A robot charges by driving against a dock with sprung contacts. This is the contact on the robot's side, one for each pole.
- The dock's contact slides on and needs a flat of 15 x 35 mm, at least 2 mm proud of the plastic round it.
- It sits in a plastic block, in a recess 20.6 x 40.6 mm and 3 mm deep with 3 mm corner radii. Under the recess are 4 mm of block and 3 mm of body cover.
- Through both run a 10.5 mm hole in the centre and two 3.4 mm holes 28 mm apart along the length, for M3 x 12 screws from inside.
- The lead ends in an M4 ring lug, 10 mm across, inside the cover.
- Current: 10 A, fused at 15 A, for hours at a time.
- Plastic creeps when warm, so the joint to the lug mustn't depend on it.
- 300 a year.

The joint to the lug decides the shape. If the lug were clamped against the cover, creeping plastic would loosen it and it would heat up. So pad and terminal are one piece of brass: a 10 mm post runs back through block and cover and stands 2 mm proud inside. The lug is clamped on its end by an M4 screw, metal to metal. At 15 A the drilled post carries 15 / 66 = 0.23 A/mm².

The pad is 20 x 40 x 6 mm, with 0.3 mm of play in its recess, and stands 3 mm proud. A 1.5 mm chamfer lets the dock's contact ride up and still leaves a flat of 17 x 37 mm. Two M3 holes, tapped from the back, hold the pad, so the terminal screw carries no mounting load. Right through, they would open in the flat where the dock's contact slides, and leave only 28 - 3 = 25 mm of the needed 35 mm unbroken between them. So they are blind, drilled 4.5 mm and tapped 3.5 mm deep with a bottoming tap; 6 - 4.5 = 1.5 mm of brass closes them, 0.75 mm at the drill's point. M3 x 12 screws would reach 12 - 7 = 5 mm and bottom before they held the pad, so the cover's designer is asked for M3 x 10 in their place; these reach 10 - 7 = 3 mm into the brass.

Free-cutting brass mills quickly from flat bar, and nickel plating keeps the face from tarnishing.

The model, in CadQuery:

```python
"""Charge pad. The lead's lug is clamped on the brass post, so no plastic lies in the contact; two other screws hold the pad."""

import cadquery as cq

WALL = 3
CHARGE_PAD = (20, 40, 6)
CHARGE_BLOCK = (34, 54, 7)
CHARGE_SEAT = 3
PAD_POST, PAD_SCREWS, PAD_CHAMFER = 10, 28, 1.5
PAD_THREAD, PAD_DRILL = 3.5, 4.5  # blind, for M3 x 10 screws, so the contact face stays whole


def pins(d, points, z0, z1):
    return cq.Workplane("XY", origin=(0, 0, z0)).pushPoints(points).circle(d / 2).extrude(z1 - z0)


CONTACT_LEVEL = CHARGE_BLOCK[2] - CHARGE_SEAT  # back of a charging pad, over the cover
PAD_POST_L = CONTACT_LEVEL + WALL + 2

screws = [(0, -PAD_SCREWS / 2), (0, PAD_SCREWS / 2)]

contact = (
    cq.Workplane("XY")
    .rect(*CHARGE_PAD[:2])
    .extrude(CHARGE_PAD[2])
    .edges("|Z")
    .fillet(3)
    .faces(">Z")
    .edges()
    .chamfer(PAD_CHAMFER)
    .union(pins(PAD_POST, [(0, 0)], -PAD_POST_L, 0))
    .cut(pins(3, screws, 0, PAD_THREAD))
    .cut(pins(2.5, screws, 0, PAD_DRILL))
    .cut(pins(4, [(0, 0)], -PAD_POST_L, 0))
    .cut(pins(3.3, [(0, 0)], 0, 2))
)

result = contact
```
